A mower's round steel deck, 845 mm across, hangs from two lift links on each side, and this part carries one side's pair. From the cutter's axis and the deck's top face, the links' M8 pivot screws stand at 380 and 15 mm to the rear, both 29.5 mm up, just outside the deck's flank; that flank is straight forward of the axis, with a wall 72 mm deep under the 4 mm top, and curves away behind it. Each link may push or pull 2 kN when the deck hits a stump; lift cranks swing in the same plane from 90 mm above the deck, a frame leg stands 190 mm in front of the axis, and 600 parts are needed a year.

The rear link hangs 380 mm behind the last straight bit of deck, so this is a cantilever on edge. I cut it from 8 mm S235 plate, thick enough to tap M8 for the pivot screws. The front part runs 140 mm along the straight flank and reaches 45 mm below the deck's top, so it can be welded to both top and wall. At the axis the plate is 90 mm high, and 2 kN × 380 mm gives 70 MPa, and about 80 where the front thread weakens it. From there the lower edge rises to the rear, where the moment fades. The top edge stays 45 mm above the deck, well under the cranks. The threads are drilled and tapped in a jig after laser cutting, so that the links stay parallel, and the edges are broken 0.3 mm for the hands that work there.

The part in CadQuery (millimetres):

```python
"""Deck bearer, lying flat: x runs forward from the cutter's axis, y up from the deck's top face."""

from math import cos, radians, sin, sqrt
import cadquery as cq

EDGE_BREAK = 0.3  # on the cut edges that a hand meets, of pieces too long to tumble
RAIL_Z = 385
PLATE = 8
CRANK_Y = (580, 945)
CRANK_ARM = 165
CRANK_DROOP = 18
CRANK_END = (-CRANK_ARM * cos(radians(CRANK_DROOP)), -CRANK_ARM * sin(radians(CRANK_DROOP)))
LINK_L = 140
LINK_BACK = 145
DECK_PIN_Z = RAIL_Z + CRANK_END[1] - sqrt(LINK_L**2 - (LINK_BACK + CRANK_END[0]) ** 2)
DECK_Y = 815
DECK_Z = 165

BEARER_HOLES = [(y - LINK_BACK - DECK_Y, DECK_PIN_Z - DECK_Z) for y in CRANK_Y]

(rear, z), top = BEARER_HOLES[0], BEARER_HOLES[0][1] + 16
corners = [(rear - 16, z - 16, 14), (-60, -45, 30), (140, -45, 6), (140, 12, 10), (40, top, 30), (rear - 16, top, 14)]

bearer = cq.Workplane("XY").polyline([(x, y) for x, y, r in corners]).close().extrude(PLATE)
for x, y, r in corners:
    bearer = bearer.edges(cq.selectors.NearestToPointSelector((x, y, PLATE / 2))).fillet(r)

bearer = bearer.faces("<Z or >Z").edges().chamfer(EDGE_BREAK)
bearer = bearer.cut(cq.Workplane("XY").pushPoints(BEARER_HOLES).circle(8 / 2).extrude(PLATE))

result = bearer
```
